Please design the plate that holds the right ends of a router carriage's two guide rods. Datum: the middle of its seat on the beam, y rear, z up, in mm.

- Rods: 10 across, at y ±53.5, z 51.8. They must neither turn nor slide.
- Beam: dowels of 5 mm stand 8 mm proud at y ±36; 3.5 screws come up at y ±20 and ±52 and enter by 18.5.
- Lead screw: axis at y −10, z 36.8. A lock nut, 12.8 over its corners, turns inside the plate.
- Bearing block: lies on the inner face, with pilots for 2.9 screws at (−30, 36), (−30, 26) and (10, 12). Its 15.875 bearing leans on your plate.

The screw pushes outward with 55 N, and 310 N at a stall. The beam is 130 deep. Quantity: one a year.

Rod spacing is what counts here, because the carriage binds if the two plates differ. Both 10.03 mm rod seats are therefore bored in one set-up, from the inner face, in a plate routed from 12.7 mm HDPE.

The plate is 130 mm long, as deep as the beam, and 66 mm high. That leaves 9.2 mm above each rod for an M3 thread, and a screw from the top edge locks the rod.

The lead screw's hole is 13.5 mm. It clears the nut and leaves a ring of 55 mm² for the bearing, so a 310 N stall presses with 5.7 MPa. The same push bends the plate at its foot: 310 x 36.8 = 11.4 N m, or about 4 MPa across the section left between the holes, without counting the rods' help.

The dowel holes are reamed to 5.03 mm, a slip fit, so the plate lifts off and returns to its place.

The part in build123d (millimetres):

```python
"""Right end plate."""

from build123d import *

LEFT = (-1, 0, 0)
UP = (0, 0, 1)
DOWN = (0, 0, -1)
BELOW = (Align.CENTER, Align.CENTER, Align.MAX)
STANDING = (Align.CENTER, Align.MIN)
SIDES = (-1, 1)
PLATE = 12.7
LEAD_IN = 0.5  # at the mouth of each seat
INSIDE_R = 3.5  # routed inside corners
M2, M3, M4, M6 = 2, 3, 4, 6
ST29, ST35, ST42, WOOD3, WOOD4 = 2.9, 3.5, 4.2, 3, 4  # thread-forming screws
CLEAR = {M2: 2.2, ST29: 3.2, M3: 3.4, ST35: 3.8, M4: 4.5, M6: 6.6}
PILOT = {ST29: 2.2, WOOD3: 2.1, ST35: 2.7, WOOD4: 2.8, ST42: 3.2}
TIP_ROOM = 1.5
DOWEL_D, DOWEL_L = 5, 16
FIT = 0.03
NUT_ROOM_D = 13.5  # clears a lock nut and leaves a shoulder for the outer ring
BEAM_D = 130
BEAM_Y = 106
BEAM_Z = 52.5
BEAM_TOP = BEAM_Z + PLATE
END_PLATE_H = 66
END_SCREWS_Y, END_DOWELS_Y, END_SCREW_L = (-52, -20, 20, 52), (-36, 36), 32
ROD_D = 10
ROD_SPAN = 107
ROD_Z = 117
ROD_HOLE_D = ROD_D + FIT
SHAFT_Y, CROSS_Z = 96, 102  # the lead screw's axis, from the machine's origin
CROSS_BLOCK_SCREWS = ((-20, 36), (-20, 26), (20, 12))  # from the screw's axis, over the beam
Y_SWITCH_Y = 131
Y_SWITCH_Z = 120
SWITCH_NOTCH_W = 24


def facing(out, point):
    """The place on a face at point, with z along the face's outward normal."""
    return Plane(point, z_dir=out).location


def holes(out, points, d, depth, lead_in=0):
    """Holes into the face that looks along out, with a 90 degree chamfer or countersink of lead_in a side."""
    with Locations(*[facing(out, point) for point in points]):
        Cylinder(d / 2, depth, align=BELOW, mode=Mode.SUBTRACT)
        if lead_in:
            Cone(d / 2, d / 2 + lead_in, lead_in, align=BELOW, mode=Mode.SUBTRACT)


def pilot_holes(out, points, d, reach):
    """Holes for thread-forming screws that enter by reach."""
    holes(out, points, PILOT[d], reach + TIP_ROOM)


def dowel_holes(out, points, d, depth):
    """Reamed blind holes, drilled a little deeper than the reamer goes."""
    holes(out, points, DOWEL_D - 0.2, depth + 0.5)
    holes(out, points, d, depth, LEAD_IN)


RODS_Y = [BEAM_Y + side * ROD_SPAN / 2 for side in SIDES]


def end_plate(notched):
    """Stands on the beam, on two dowels, and holds the cross rods; origin in the middle of its bottom edge."""
    with BuildPart() as plate:
        with BuildSketch(Plane.YZ) as outline:
            Rectangle(BEAM_D, END_PLATE_H, align=STANDING)
            if notched:  # only the plate at the rods' left ends, to make room for a switch
                with Locations((Y_SWITCH_Y - BEAM_Y, Y_SWITCH_Z - BEAM_TOP)):
                    RectangleRounded(SWITCH_NOTCH_W, END_PLATE_H, INSIDE_R, align=STANDING, mode=Mode.SUBTRACT)
        extrude(amount=PLATE / 2, both=True)
        pilot_holes(DOWN, [(0, y) for y in END_SCREWS_Y], ST35, END_SCREW_L - PLATE)
        dowel_holes(DOWN, [(0, y) for y in END_DOWELS_Y], DOWEL_D + FIT, DOWEL_L / 2 + TIP_ROOM)
        holes(UP, [(0, y - BEAM_Y, END_PLATE_H) for y in RODS_Y], M3, BEAM_TOP + END_PLATE_H - ROD_Z)
    return plate.part


with BuildPart() as plate:
    add(end_plate(notched=False))
    holes(LEFT, [(-PLATE / 2, y - BEAM_Y, ROD_Z - BEAM_TOP) for y in RODS_Y], ROD_HOLE_D, PLATE, LEAD_IN)
    holes(LEFT, [(-PLATE / 2, SHAFT_Y - BEAM_Y, CROSS_Z - BEAM_TOP)], NUT_ROOM_D, PLATE)
    holes(LEFT, [(-PLATE / 2, SHAFT_Y - BEAM_Y + y, z) for y, z in CROSS_BLOCK_SCREWS], CLEAR[ST29], PLATE)

result = plate.part
```
